Three C cells in line (24.9 to 26.2 mm across, 150 mm long, 0.2 kg together) lie in a bay on the underside of a pet toy, and this lid closes the bay and carries them. From the middle of the lid's outer face, which is flush with the underside, the cells' axis is 15.4 mm up. The floor around the opening is 2.2 mm thick, and the opening is 32 by 171.4 mm. Above the lid the bay narrows to 27.5 by 167 mm, which leaves a ledge over the lid's rim. On one long side the floor has two pockets on its upper face, 13 mm wide, 2.2 mm high, 45 mm either way from the middle and 3.5 mm deep past the lid's edge. On the other side a threaded M3 insert faces down, 21 mm out, 14 mm along and 4.6 mm up, with room round it for the lid. On that side too, 6 mm from the middle the other way along, the floor has a hollow 14 mm long and 3.8 mm deep, where a fingertip gets behind the lid's edge. Owners open it often, and nothing may stick out below. 50,000 a year are needed.

Hooks on one side and a single screw on the other make a lid that tilts in and cannot be fitted the wrong way. It is an ABS moulding, 31.6 by 171 mm, so 0.2 mm is free all round, and 2.2 mm thick like the floor.

Two tongues, 12 mm wide, reach 2.4 mm past the lid's edge, and so 2.2 mm over the floor's upper face. Opposite, a rounded tab carries the M3 screw. Its head sinks into a well 6 mm wide and 2.4 mm deep, flush with the outside, and a boss behind the well meets the insert's face, so tightening does not bend the lid.

Inside, two ribs run 140 mm along, 7 mm either side of the middle and 1.8 mm high. They stiffen the long plate and cradle the cells, which would otherwise touch it only along one line.

The model, in build123d:

```python
"""Left cell lid."""

import math
from build123d import *

def tan(degrees):
    return math.tan(math.radians(degrees))


DRAFT = 1
RIB, ROOT_R = 1.3, 0.6
PLAY = 0.2  # a side, between mouldings
BASE_WALL = 2.2
CELL_L = 50
CELLS = 3
BAY_L = 167
LID_L, LID_W, LID_T = BAY_L + 4, 31.6, BASE_WALL
LID_SCREW, LID_TAB_W = (21, 14), 12  # from the lid's middle
HEAD_WELL, HEAD_SUNK = 6, 2.4  # the screw's head lies flush
M3_CLEAR = 3.4
LID_RIB_X, LID_RIB_H = 7, 1.8
TONGUE_Y, TONGUE_W, TONGUE_OUT, TONGUE_T = 45, 12, 2.4, 1.5


def peg(at, way, d, long, draft=0.0):
    """A round boss or pin that starts at a point with the diameter d and widens along its way by the draft."""
    plane = Plane(at, z_dir=way)
    return Solid.make_cone(d / 2, d / 2 + long * tan(draft), long, plane) if draft else Solid.make_cylinder(d / 2, long, plane)


def slab(plane, wide, high, long, draft=0.0, radius=0):
    """A rectangular body that stands on a plane and narrows by the draft."""
    with BuildPart() as body:
        with BuildSketch(plane):
            RectangleRounded(wide, high, radius) if radius else Rectangle(wide, high)
        extrude(amount=long, taper=draft)
    return body.part


def flats_at(part, axis, at):
    """A part's flat faces that stand square to an axis at that place."""
    return part.faces().filter_by(axis).filter_by_position(axis, at - 0.01, at + 0.01)


def level(x, y, z):
    return Plane((x, y, z), x_dir=(1, 0, 0), z_dir=(0, 0, 1))


def lid_sketch(grow):
    """A cell lid's outline about its middle, with the screw tab at +x."""
    with BuildSketch() as sketch:
        RectangleRounded(LID_W + 2 * grow, LID_L + 2 * grow, 1 + grow)
        with Locations((LID_SCREW[0] - 5, LID_SCREW[1])):
            SlotCenterToCenter(10, LID_TAB_W + 2 * grow)
    return sketch.sketch


side = 1

with BuildPart() as lid:
    with BuildSketch():
        add(lid_sketch(0))
    extrude(amount=LID_T)
    add(peg((*LID_SCREW, LID_T), (0, 0, 1), HEAD_WELL + 3.6, HEAD_SUNK, -3))
    add([peg((*LID_SCREW, 0), (0, 0, 1), HEAD_WELL, HEAD_SUNK, -DRAFT), peg((*LID_SCREW, HEAD_SUNK), (0, 0, 1), M3_CLEAR, LID_T)], mode=Mode.SUBTRACT)
    add([slab(level(x, 0, LID_T), RIB, CELLS * CELL_L - 10, LID_RIB_H, DRAFT) for x in (-LID_RIB_X, LID_RIB_X)])  # the cells lie on these
    fillet([edge for root in flats_at(lid, Axis.Z, LID_T)[0].inner_wires() for edge in root.edges()], ROOT_R)
    with BuildSketch(Plane.XZ.offset(TONGUE_Y), Plane.XZ.offset(-TONGUE_Y)):
        edge, under = -LID_W / 2, BASE_WALL + PLAY
        Polygon((edge + 2, LID_T), (edge + 2, under + TONGUE_T), (edge - TONGUE_OUT, under + TONGUE_T), (edge - TONGUE_OUT, under + 0.4), (edge - 1, under), (edge, under), (edge, LID_T), align=None)
    extrude(amount=TONGUE_W / 2, both=True)
    if side < 0:
        mirror(about=Plane.YZ, mode=Mode.REPLACE)

result = lid.part
```
